A camera unit hangs under a drone on four rubber buffers, which keep rotor vibration out of the picture. This part links the unit's mount to the tops of the buffers. Datum: mount axis, y aft.

- Mount: its top is a ring 46 mm outside and 20 inside, with four M3 threads at radius 16 on the diagonals. It lies against this part's underside.
- Buffers: 15 mm in diameter, with M4 threads, at (±27, ±27), level with the mount's top.
- Leads rise from a connector of 10.2 x 5.2 mm centred at (0, 16).
- Slip ring: 12.5 mm in diameter, on the mount axis. It stands in the ring's 20 mm hole and ends 0.2 mm above the mount's top.
- Load: 3.9 kg hanging, and 7 g in the hardest landing.
- Room: a square of 74 mm with 10 mm corners.
- 100 a year.

Mount and buffers end at one level, so a flat plate is enough: 5052 sheet, 1.9 mm thick, laser-cut and anodised.

In the hardest landing 3.9 kg x 7 x 9.81 = 268 N hangs on four corners, 67 N each. The mount hangs on its screws at radius 16, and the buffers sit at radius 38, so the free lever is 22 mm. Beside each screw hole about 28 mm of plate width is left, which gives 67 x 22 / 17 mm³ = 87 MPa, less than half of yield.

The outline is a 69 mm square whose corners follow the buffers. An arc of 21 mm radius is cut from each side, where no load passes. Holes of 3.4 and 4.5 mm take the screws. A 20 mm hole in the middle clears the end of the slip ring by 3.75 mm all round, and a window over the connector lets the leads through.

The model, in build123d:

```python
"""Damper plate."""

import math
from build123d import *

CLEAR = {2.5: 2.9, 3: 3.4, 4: 4.5, 5: 5.5}
MOUNT_BOLT_R = 16
DAMPER_D = 15
DAMPER_AT = 27
DAMPER_PLATE_T = 1.9
CONTACT_AT = (0, 16)
CONTACT_SIZE = (10.2, 5.2, 1.3)


def polar(r, angle):
    return (r * math.cos(math.radians(angle)), r * math.sin(math.radians(angle)))


def square(r):
    """Four places on a circle, on the diagonals."""
    return [polar(r, 45 + 90 * k) for k in range(4)]


DAMPER_HOLES = [(x, y) for x in (-DAMPER_AT, DAMPER_AT) for y in (-DAMPER_AT, DAMPER_AT)]

with BuildPart() as plate:
    with BuildSketch():
        side = 2 * DAMPER_AT + DAMPER_D
        RectangleRounded(side, side, DAMPER_D / 2)
        with PolarLocations(side / 2 + 11, 4):
            Circle(21, mode=Mode.SUBTRACT)
        Circle(10, mode=Mode.SUBTRACT)
        with Locations(CONTACT_AT):
            RectangleRounded(*CONTACT_SIZE, mode=Mode.SUBTRACT)  # for the leads from the connector
        with Locations(*square(MOUNT_BOLT_R)):
            Circle(CLEAR[3] / 2, mode=Mode.SUBTRACT)
        with Locations(*DAMPER_HOLES):
            Circle(CLEAR[4] / 2, mode=Mode.SUBTRACT)
    extrude(amount=DAMPER_PLATE_T)

result = plate.part
```
